Two servo motors on the left of a robot's shoulder need one cover against grinding dust and knocks. Measure from the swing axis: x right, y forward, z up from the robot's foot.

- Motor 1 stands on a deck at z 410: 130 mm square, centred on x -102, y 0, up to z 596. Its cables reach back to y -120.
- Motor 2 lies along x: 130 mm square, centred on y 150, z 525, ending at x -233. Its sockets and cables reach up to z 645.
- M5 threads, all at x -76: two behind, in a face at y -138, z 442 and 668; two in front, in a face at y 246, z 492 and 560. Both faces lean inward by 2° toward the left.

On the right, the turret wall stands at x -33 and spans only y 48 to 252, up to z 627. Behind it that side stays open, and the cables come in there. Both motors and their plugs are sealed to IP67. A fitter must be able to draw the cover off to the left with both motors in place. We build 3,000 robots a year.

At 3,000 a year a mould pays, and ABS stands knocks without paint. The cover is one open shell, 3.5 mm thick, drawn from the mould along x, the way it also comes off the robot.

Its long sides have 2° of draft, which matches the leaning screw faces. The closed end lies at x -240, so its inside clears motor 2 by 3.5 mm. Edges are rounded to 16 mm, and several corners are cut off by sloping facets.

Motor 1 stands where the cover's floor would be. A notch, open toward the turret and reaching x -176, lets the cover slide past it with 9 mm left at the end and at least 11 mm at the sides. Dust can enter there, through the 33 mm between the cover's rim at x -66 and the turret wall, and through the open side behind that wall. So the cover shields but does not seal; the motors' own IP67 sealing keeps the dust out of them.

The four 5.5 mm screw holes lie across the mould's pull. They are drilled in a jig afterwards, which saves slides in the mould.

CAD program (build123d, mm):

```python
"""Shoulder cover."""

import math
from dataclasses import dataclass, replace
from build123d import *

X, Y, Z = Vector(1, 0, 0), Vector(0, 1, 0), Vector(0, 0, 1)


def frame(at, way=Z, across=None):
    """A place whose Z axis points along way, and whose X axis along across."""
    across = (Y if abs(way.X) > 0.9 else X) if across is None else across
    return Plane(origin=at, x_dir=across - way * across.dot(way), z_dir=way).location


def spot(place, x=0, y=0, z=0):
    return (place * Pos(x, y, z)).position


def heading(place, way):
    return spot(place, *way) - place.position


def grid(xs, ys, zs):
    return tuple(Vector(x, y, z) for x in xs for y in ys for z in zs)


def oblong(x0, x1, y0, y1, r=0):
    return (x0, y0, r), (x1, y0, r), (x1, y1, r), (x0, y1, r)


@dataclass(frozen=True, eq=False)
class Cut:
    """A machined feature, from at along way. size: a diameter, or (width, height, corner radius), or the outline of a broken edge. cored: the hole that is there before.
    until: the plane at which a broken edge runs out."""

    kind: str
    at: Vector
    way: Vector
    size: object
    depth: float
    cored: float = 0
    until: Plane = None


def sunk(kind, floor, way, size, depth, cored=0):
    """A face, pocket, counterbore or seat, given by its floor."""
    return Cut(kind, Vector(floor) - way * depth, way, size, depth, cored)


def drilled(kind, points, way, d, depth):
    return [Cut(kind, Vector(p), way, d, depth) for p in points]


@dataclass(frozen=True, eq=False)
class Bolts:
    """Like screws: their heads bear at seats, they go in along way and reach their thread after grip. A blind thread runs on past their tips by spare pitches."""

    d: int
    length: int
    grip: float
    way: Vector
    seats: tuple
    norm: str = "ISO4762"
    spare: int = 2

    def holes(self, start=0, end=None):
        return drilled("drill", [p + self.way * start for p in self.seats], self.way, CLEARANCE[self.d], (end or self.grip) - start)

    def sinks(self, depth, d=None):
        return [sunk("sink", p, self.way, d or COUNTERBORE[self.d], depth) for p in self.seats]

    def taps(self, through=0):
        depth = through or math.ceil(self.length - self.grip + self.spare * PITCH[self.d])
        return drilled("tap through" if through else "tap", [p + self.way * self.grip for p in self.seats], self.way, self.d, depth)

    def on(self, place):
        return replace(self, way=heading(place, self.way), seats=tuple(spot(place, *p) for p in self.seats))


PITCH = {3: 0.5, 4: 0.7, 5: 0.8, 6: 1, 8: 1.25, 10: 1.5, 12: 1.75, 16: 2, 20: 2.5}
CLEARANCE = {3: 3.4, 4: 4.5, 5: 5.5, 6: 6.6, 8: 9, 10: 11, 12: 13.5, 16: 18}
COUNTERBORE = {3: 6.5, 4: 7.5, 5: 9.5, 6: 11, 8: 14, 10: 17.5, 12: 20, 16: 30}
DRAFT = 2
SLOPE = math.tan(math.radians(DRAFT))
LEAD_IN = 0.5
EDGE_BREAK = 0.5  # on the cut edges of castings and plates that a hand meets; small pieces are tumbled
MOUTH_RUN = 0.2  # by so much the chamfer mill's point passes the wall of a spot face
CHANNEL = (2.5, 1.55)  # width and depth of a milled O-ring groove


def on_x(x, way=X):
    return frame((x, 0, 0), way)


DECK_Z = 410
COVER_LUG_Z = (492, 560)
COVER_RIM, COVER_WALL, COVER_R, COVER_REAR, COVER_FRONT = -66, 3.5, 16, -142, 250
SHOULDER_FACETS = (
    ((-240, 0, 0), (-1, 0, 0)),
    ((COVER_RIM, COVER_REAR, 0), (-SLOPE, -1, 0)),
    ((COVER_RIM, COVER_FRONT, 0), (-SLOPE, 1, 0)),
    ((COVER_RIM, 0, 411), (-SLOPE, 0, -1)),
    ((COVER_RIM, COVER_REAR, 704), (-SLOPE, 0.1, 1)),
    ((-240, 0, 634), (-1, 0, 1.1)),
    ((-240, -66, 0), (-0.56, -1, 0)),
    ((COVER_RIM, 150, 411), (-SLOPE, 0.26, -1)),
    ((-240, 0, 440), (-0.6, 0, -1)),
    ((-160, -118, 640), (-0.42, -1, 0.14)),
)
SHOULDER_NOTCH = ((-176, -76, 12), (0, -86), (0, 86), (-176, 76, 12))  # for motor 1
COVER_BACK = frame((COVER_RIM, COVER_REAR, 0), Vector(-SLOPE, -1, 0).normalized(), Vector(1, -SLOPE, 0))
COVER_FACE = frame((COVER_RIM, COVER_FRONT, 0), Vector(-SLOPE, 1, 0).normalized(), Vector(-1, -SLOPE, 0))
COVER_BACK_BOLTS = Bolts(5, 10, COVER_WALL, -Z, grid((-10,), (442, 668), (0,)))
COVER_FACE_BOLTS = Bolts(5, 10, COVER_WALL, -Z, grid((10,), COVER_LUG_Z, (0,)))


def outline(points):
    """A face inside points (x, y) or (x, y, corner radius)."""
    corners, path = [Vector(p[0], p[1]) for p in points], []
    for k, (here, p) in enumerate(zip(corners, points)):
        back, on = (corners[k - 1] - here).normalized(), (corners[(k + 1) % len(corners)] - here).normalized()
        r, half = p[2] if len(p) > 2 else 0, math.radians(back.get_angle(on)) / 2
        path.append((here + back * (r / math.tan(half)), here + (back + on).normalized() * (r / math.sin(half) - r), here + on * (r / math.tan(half))) if r else (here,))
    edges = []
    for before, corner in zip(path[-1:] + path, path):
        edges.append(Edge.make_line(before[-1], corner[0]))
        if len(corner) > 1:
            edges.append(Edge.make_three_point_arc(*corner))
    face = Face(Wire(edges))
    return face if face.normal_at().Z > 0 else -face


def inset(points, by):
    """The corners of an anticlockwise outline, moved inward."""
    corners, moved = [Vector(p[0], p[1]) for p in points], []
    for k, (here, p) in enumerate(zip(corners, points)):
        a, b = (here - corners[k - 1]).normalized(), (corners[(k + 1) % len(corners)] - here).normalized()
        to = here + Z.cross(a + b) * (by / (1 + a.dot(b)))
        moved.append((to.X, to.Y, max(p[2] - math.copysign(1, a.cross(b).Z) * by, 0.5) if len(p) > 2 and p[2] else 0))
    return moved


def prism(points, place, depth):
    return Solid.extrude(place * outline(points), heading(place, Z) * depth)


def rod(d, place, length):
    return Solid.make_cylinder(d / 2, length, Plane(place))


def spun(points, place=Location()):
    """A solid of revolution from points (radius, z) or (radius, z, corner radius)."""
    return place * Solid.revolve(Plane.XZ * outline(points), 360, Axis.Z)


def faceted(facets, radius, wall=0):
    """A body bounded by flat facets with rounded edges; with wall, the room inside it."""
    size = 1600
    solid = Solid.make_box(size, size, size, Plane((-size / 2, -size / 2, -size / 2)))
    for at, way in facets:
        solid = solid.split(Plane(Vector(at) - Vector(way).normalized() * wall, z_dir=way), Keep.BOTTOM)
    return solid.fillet(radius - wall, [e for e in solid.edges() if max(map(abs, e.center())) < size / 2 - 1])


def cutter(cut):
    """What a machined feature takes away."""
    place, d, h = frame(cut.at, cut.way), cut.size, cut.depth
    if cut.until:
        return cutter(replace(cut, until=None)).split(cut.until, Keep.BOTTOM)
    if cut.kind in ("face", "pocket"):
        return prism(oblong(-d[0] / 2, d[0] / 2, -d[1] / 2, d[1] / 2, *d[2:]), place, h)
    if cut.kind == "channel":
        if not isinstance(d, tuple):
            return spun(oblong((d - CHANNEL[0]) / 2, (d + CHANNEL[0]) / 2, 0, h), place)
        middle = oblong(-d[0] / 2, d[0] / 2, -d[1] / 2, d[1] / 2, d[2])
        return prism(inset(middle, -CHANNEL[0] / 2), place, h) - prism(inset(middle, CHANNEL[0] / 2), place, h)
    if cut.kind == "lead-in":
        if isinstance(d, tuple):
            mouth = oblong(-d[0] / 2, d[0] / 2, -d[1] / 2, d[1] / 2, d[2])
            return Solid.make_loft([place * Pos(0, 0, z) * outline(inset(mouth, z - LEAD_IN)).outer_wire() for z in (0, h)], ruled=True)
        return spun(((0, 0), (d / 2 + LEAD_IN, 0), (d / 2 + LEAD_IN - h, h), (0, h)), place)
    if cut.kind == "break":
        if isinstance(d, tuple):
            kept = Solid.make_loft([place * Pos(0, 0, z) * outline(inset(d, EDGE_BREAK - z)).outer_wire() for z in (0, h + EDGE_BREAK)], ruled=True)
            return prism(inset(d, EDGE_BREAK - h), place, h + EDGE_BREAK) - kept
        return spun(((d / 2 - EDGE_BREAK, 0), (d / 2 - EDGE_BREAK + h, 0), (d / 2 - EDGE_BREAK + h, h)), place)
    if cut.kind == "mouth":
        return spun(((0, 0), (d / 2 + h, 0), (d / 2 - MOUTH_RUN, h + MOUTH_RUN), (0, h + MOUTH_RUN)), place)
    if cut.kind == "seat":
        return spun(((0, 0), (d / 2 + LEAD_IN, 0), (d / 2, LEAD_IN), (d / 2, h), (0, h)), place)
    if cut.kind in ("tap", "ream"):
        r, deep = ((d - PITCH[d]) / 2, h + 2 * PITCH[d]) if cut.kind == "tap" else (d / 2 - 0.1, h + 1)
        return spun(((0, 0), (d / 2, 0), (d / 2, h), (r, h), (r, deep), (0, deep + r * math.tan(math.radians(20)))), place)
    return rod(d, place, h)


def machine(*groups):
    """Takes each group of machined features off the piece that is being built."""
    for cuts in groups:
        add([cutter(cut) for cut in cuts], mode=Mode.SUBTRACT)


SHOULDER_COVER_HOLES = COVER_BACK_BOLTS.on(COVER_BACK).holes() + COVER_FACE_BOLTS.on(COVER_FACE).holes()


def shoulder_form(wall=0):
    return faceted(SHOULDER_FACETS, COVER_R, wall).split(Plane(on_x(COVER_RIM + bool(wall))), Keep.BOTTOM)


def shoulder_notch():
    return prism(SHOULDER_NOTCH, Pos(0, 0, DECK_Z - 15), 30)


form = shoulder_form
wall = COVER_WALL
notch = shoulder_notch()
holes = SHOULDER_COVER_HOLES

with BuildPart() as cover:
    add(form())
    add(form(wall), mode=Mode.SUBTRACT)
    add(notch, mode=Mode.SUBTRACT)
    machine(holes)

result = cover.part
```
